Please design a bumper for both ends of a 9 kg rover, 10 a year. It guards the steering between the tyres.

Datum is the axle's centre: x across, y negative toward the outside, z up. A bracket offers a flat top at z 6, from x -10 to 10 and out to y -55, with two M3 threads at x ±5.5, y -49. The turning tyres leave x ±62 free. A servo bracket lies above z 39. Behind the bumper a steering arm and its rod swing out to y -46, between z 15 and 31. The rover can push against a rock with 90 N, at any point along the bumper. It scrapes along stone and gets wet.

An upright face and a foot on a flat bracket make an L, and extruded angle has that section already. I saw 114 mm from 30 x 15 x 2 angle in 6063-T6 and drill it, then tumble it to break the edges and anodise it. Nothing is bent or welded.

The length leaves 5 mm to the tyres at each end. The face stands from z 6 to 36, in front of the steering arm, and the foot's top at z 8 passes beneath it. Two 3.4 mm holes take the screws.

The face has six holes, in pairs of 16, 11 and 8 mm. The largest lie beside the bracket's edge, where bending is worst. With 90 N at the very end, 46 mm further out, the section there sees about 40 MPa in bending about the upright axis, far below yield.

The model, in OpenSCAD:

```openscad
// Bumper.

$fn = 96;

M3_CLEAR = 3.4;
BUMPER_Y = -56;
BUMPER_W = 114;
BUMPER_Z = 6;
BUMPER_H = 30;
BUMPER_LEG = 15;
BUMPER_T = 2;
BUMPER_HOLES = [[10.5, 16], [27.5, 11], [41.5, 8]];
BUMPER_HOLE_Z = 23;
BUMPER_SCREW = [5.5, -49];
eps = 0.01;

half = BUMPER_W / 2;

module bumper() {
    difference() {
        union() {
            translate([-half, BUMPER_Y, BUMPER_Z])
                cube([BUMPER_W, BUMPER_T, BUMPER_H]);
            translate([-half, BUMPER_Y, BUMPER_Z])
                cube([BUMPER_W, BUMPER_LEG, BUMPER_T]);
        }
        for (s = [-1, 1]) {
            for (hole = BUMPER_HOLES)
                translate([hole[0] * s, BUMPER_Y - eps, BUMPER_HOLE_Z])
                    rotate([-90, 0, 0])
                        cylinder(d = hole[1], h = BUMPER_T + 2 * eps);
            translate([BUMPER_SCREW[0] * s, BUMPER_SCREW[1], BUMPER_Z - eps])
                cylinder(d = M3_CLEAR, h = BUMPER_T + 2 * eps);
        }
    }
}

bumper();
```
